A 10 kg brush head hangs on two forks, one at each side; this is the right-hand one. It must slide on and off by hand and let the head swing up 20 degrees, then stop it. Datum: the pivot axis at the middle of the hull's ear; x outward, y toward the head, z up.

- Ear: 5 mm thick, top at z = 14, with a hardened bush 18 mm in diameter and 20 mm long, bore 10.3.
- Lock pin, from outside: M16 × 1.5 body, 10 mm of thread; its 10 mm pin reaches 8 mm further, into the bush.
- An M8 height screw stands at y = 37 on a steel pad that straddles the ear, 8 mm wide, 14 mm long and 12 mm high, its top level with the ear's. Backed off, the screw lets the head down by up to 8 degrees.
- Head beam: face at y = 48, M5 × 16 screws at x = -9.5 and 12.5, z = -4 and 22, through 6 mm.
- Hull above: z = y + 59.

The head's weight acts at y = 145. Wet, outdoor use; 400 a year.

The head's weight puts 98 × 145 / 37 / 2 = 192 N on this fork's height screw and about 143 N on its pivot. The bush should carry that, not the lock pin.

I mill the fork from 6061-T6 bar. A 10 mm slot straddles the ear and its 8 mm pad. Across it runs an 18.2 mm seat for the bush, open toward the hull, so the fork slides straight on. Slot and seat flare by 3 mm a side over the last 10 mm, to find ear and bush.

The outer cheek is 16 mm thick. Behind the seat it keeps 10.6 mm for the lock pin's thread, so the body stops short of the bush. The 12 mm roof holds the height screw.

The heel sets the upper stop. With the roof at z = 21, it must reach (21 cos 20° - 14) / sin 20° = 16.8 mm behind the pivot to meet the ear at 20 degrees. Four M5 holes, tapped 12 mm deep, take the beam.

The part in CadQuery (millimetres):

```python
"""Fork. About the pivot, with x outward. The seat bears the head, so that the lock pin in the outer cheek is free of load.
The heel meets the ear when the head is lifted."""

import math
import cadquery as cq

PITCH = {3: 0.5, 4: 0.7, 5: 0.8, 6: 1, 8: 1.25, 10: 1.5}
DRILL_POINT = 118
BRUSH_Y = 500
HOOD_Y = 91
BEAM_T = 6
BEAM_Y = BRUSH_Y - HOOD_Y - BEAM_T
PIVOT_Y = 355
PIVOT_Z = 62
LIFT = 20
LOCK_THREAD = (16, 1.5)
BUSH_D = 18
BUSH_L = 20
EAR_H = 28
FORK_IN, FORK_OUT, FORK_SLOT, FORK_LOW, FORK_ROOF, FORK_TOP = 15, 21, 10, 46, 83, 95
FORK_HEEL = ((FORK_ROOF - PIVOT_Z) * math.cos(math.radians(LIFT)) - EAR_H / 2) / math.sin(math.radians(LIFT))
FORK_SEAT_D, FORK_SEAT_X, FORK_FLARE, FORK_FLARE_L = BUSH_D + 0.2, BUSH_L / 2 + 0.4, 3, 10  # seat and slot open out toward the heel
FORK_SCREW_X, FORK_SCREW_Z, FORK_TAP, FORK_DRILL = (-9.5, 12.5), (58, 84), 12, 15
HEIGHT_BOLT_Y = 392


def mirrored(*half):
    """The corners of an outline that is the same to both sides of x = 0."""
    return [*half, *[(-x, y) for x, y in reversed(half)]]


def core_d(d):
    """The tap drill."""
    return round(round((d - PITCH[d]) / 0.05 + 0.01) * 0.05, 2)


def point_l(d):
    return d / 2 / math.tan(math.radians(DRILL_POINT / 2))


def tapped(d, thread_depth, depth):
    """A blind hole along -y from y = 0 with the drill's point, tapped at its mouth."""
    core = core_d(d)
    return (
        cq.Workplane("XY")
        .polyline([
            (0, 0),
            (d / 2, 0),
            (d / 2, -thread_depth),
            (core / 2, -thread_depth),
            (core / 2, -depth),
            (0, -depth - point_l(core)),
        ])
        .close()
        .revolve(360, (0, 0, 0), (0, 1, 0))
    )


FORK_L = BEAM_Y - PIVOT_Y


def flared(width, end):
    """Corners of a channel along y, which opens out toward the fork's heel and runs on beyond it."""
    wide = width / 2 + FORK_FLARE
    return mirrored((wide, -FORK_HEEL - width), (wide, -FORK_HEEL), (width / 2, FORK_FLARE_L - FORK_HEEL), (width / 2, end))


def fork_slot():
    return (
        cq.Workplane("XY", origin=(0, 0, FORK_LOW - PIVOT_Z))
        .polyline(flared(FORK_SLOT, FORK_L + FORK_SLOT))
        .close()
        .extrude(FORK_ROOF - FORK_LOW)
    )


def fork_seat():
    """Seen from the side, about the pivot."""
    side = cq.Plane(origin=(-FORK_IN, 0, 0), xDir=(0, 0, -1), normal=(1, 0, 0))
    return (
        cq.Workplane(side)
        .polyline(flared(FORK_SEAT_D, 0))
        .close()
        .extrude(FORK_IN + FORK_SEAT_X)
        .moveTo(0, 0)
        .circle(FORK_SEAT_D / 2)
        .extrude(FORK_IN + FORK_SEAT_X)
    )


lock_hole = cq.Workplane("YZ").circle(LOCK_THREAD[0] / 2).extrude(FORK_OUT)
height_bolt_hole = (
    cq.Workplane("XY", origin=(0, HEIGHT_BOLT_Y - PIVOT_Y, FORK_ROOF - PIVOT_Z))
    .circle(8 / 2)
    .extrude(FORK_TOP - FORK_ROOF)
)

fork = (
    cq.Workplane("XY", origin=(-FORK_IN, -FORK_HEEL, FORK_LOW - PIVOT_Z))
    .box(FORK_IN + FORK_OUT, FORK_HEEL + FORK_L, FORK_TOP - FORK_LOW, centered=False)
    .cut(fork_slot())
    .cut(fork_seat())
    .cut(lock_hole)
    .cut(height_bolt_hole)
)
screw_hole = tapped(5, FORK_TAP, FORK_DRILL)
for x in FORK_SCREW_X:
    for z in FORK_SCREW_Z:
        fork = fork.cut(screw_hole.translate((x, FORK_L, z - PIVOT_Z)))

result = fork
```
